Design the tub that holds the food in a delivery robot, 50 a year. It hangs in an opening under the lid and must lift straight out for service. Sizes are from the opening's centre and the top of the rim around it.

- Opening: 554 x 428 mm, 48 mm corners.
- Eight M4 threads in the rim at (±150, ±226) and (±289, ±90). Their seats stand 2 above the rim, with a gasket between.
- The lid's seal, 20 wide, presses down on a line of 550 x 424.
- Two rails, 20 wide and 304 apart between centres, lie 322 below the rim. They carry the floor through 20 mm of insulation. The walls carry 10 mm of insulation, which must pass the opening too.
- Load 20 kg; at least 50 litres; 330 mm boxes lie flat.
- Hot food, spills, daily wiping, sunlight when open.

One seamless shell is easiest to wipe clean, and at this number vacuum forming suits it. White ASA stands the sunlight and shows dirt.

The mouth is 526 x 400 mm, which leaves room in the opening for the 2.4 mm wall and its 10 mm of insulation. The bay is 304 deep, so the insulated floor just reaches the rails and they take the 20 kg. The walls lean by 3° to leave the tool. At the floor they stand 494 x 368 apart, of which the floor radius of 25 mm leaves 447 x 321 flat. A 330 mm box overlaps that radius by 9 mm in all, where it has risen by 1.8 mm at most, so the box lies within half a degree of level. The volume is about 59 litres. Corners of 50 mm and a 25 mm floor radius keep the deep draw from thinning the sheet too far there, and leave no crevices. The whole shell still has about 2.7 times the area of its flange's outline, so walls that average 2.4 mm take a sheet of about 6.5 mm.

The flange reaches 33 mm outward. The lid's seal lands on its flat inner part, and the eight 5.5 mm screw holes lie outside the seal.

CAD program (CadQuery, mm):

```python
"""Liner. The opening's centre is at x = 36, y = 0 and the top of the rim at z = 716; the rear is at +x."""

import math
import cadquery as cq

RIM_Z = 716
LINER_WALL = 2.4
BAY_X, BAY_L, BAY_W, BAY_R, BAY_DRAFT, BAY_FLOOR = 36, 526, 400, 50, 3, 414
BAY_EDGE_R, BAY_FLOOR_R = 7, 25
BRIM_OUT = 33
BRIM_R = 65
LINER_GAP = 2
LINER_SCREW_OUT = 26
LINER_SCREWS_AT = (150, 90)
LINER_TOP = RIM_Z + LINER_GAP + LINER_WALL
CLEAR = {2.5: 2.7, 3: 3.4, 4: 4.5, 5: 5.5, 6: 6.6, 8: 9, 10: 11}


def round_bay(out, radius):
    """A rounded rectangle that lies out from the bay's mouth."""
    return cq.Sketch().rect(BAY_L + 2 * out, BAY_W + 2 * out).vertices().fillet(radius)


def tub(out, floor, floor_r):
    """A solid with drafted sides and a rounded floor, from the liner's top down."""
    return (
        cq.Workplane("XY", origin=(BAY_X, 0, LINER_TOP))
        .placeSketch(round_bay(out, BAY_R + out))
        .extrude(floor - LINER_TOP, taper=BAY_DRAFT)
        .faces("<Z")
        .edges()
        .fillet(floor_r)
    )


def mouth(z):
    """Selects the edges round the bay's mouth at a height."""
    x, y = BAY_L / 2 + 10, BAY_W / 2 + 10
    return cq.selectors.BoxSelector((BAY_X - x, -y, z - 0.1), (BAY_X + x, y, z + 0.1), boundingbox=True)


wall_out = LINER_WALL / math.cos(math.radians(BAY_DRAFT))

# Flange and outside of the bay
liner = (
    cq.Workplane("XY", origin=(BAY_X, 0, LINER_TOP - LINER_WALL))
    .placeSketch(round_bay(BRIM_OUT, BRIM_R))
    .extrude(LINER_WALL)
    .union(tub(wall_out, BAY_FLOOR, BAY_FLOOR_R + LINER_WALL))
    .edges(mouth(LINER_TOP - LINER_WALL))
    .fillet(BAY_EDGE_R - LINER_WALL)
)

# Inside of the bay
liner = (
    liner.cut(tub(0, BAY_FLOOR + LINER_WALL, BAY_FLOOR_R))
    .edges(mouth(LINER_TOP))
    .fillet(BAY_EDGE_R)
)

# Screw holes in the flange
result = (
    liner.copyWorkplane(cq.Workplane("XY", origin=(BAY_X, 0, LINER_TOP)))
    .rarray(2 * LINER_SCREWS_AT[0], BAY_W + 2 * LINER_SCREW_OUT, 2, 2)
    .hole(CLEAR[5])
    .rarray(BAY_L + 2 * LINER_SCREW_OUT, 2 * LINER_SCREWS_AT[1], 2, 2)
    .hole(CLEAR[5])
)
```
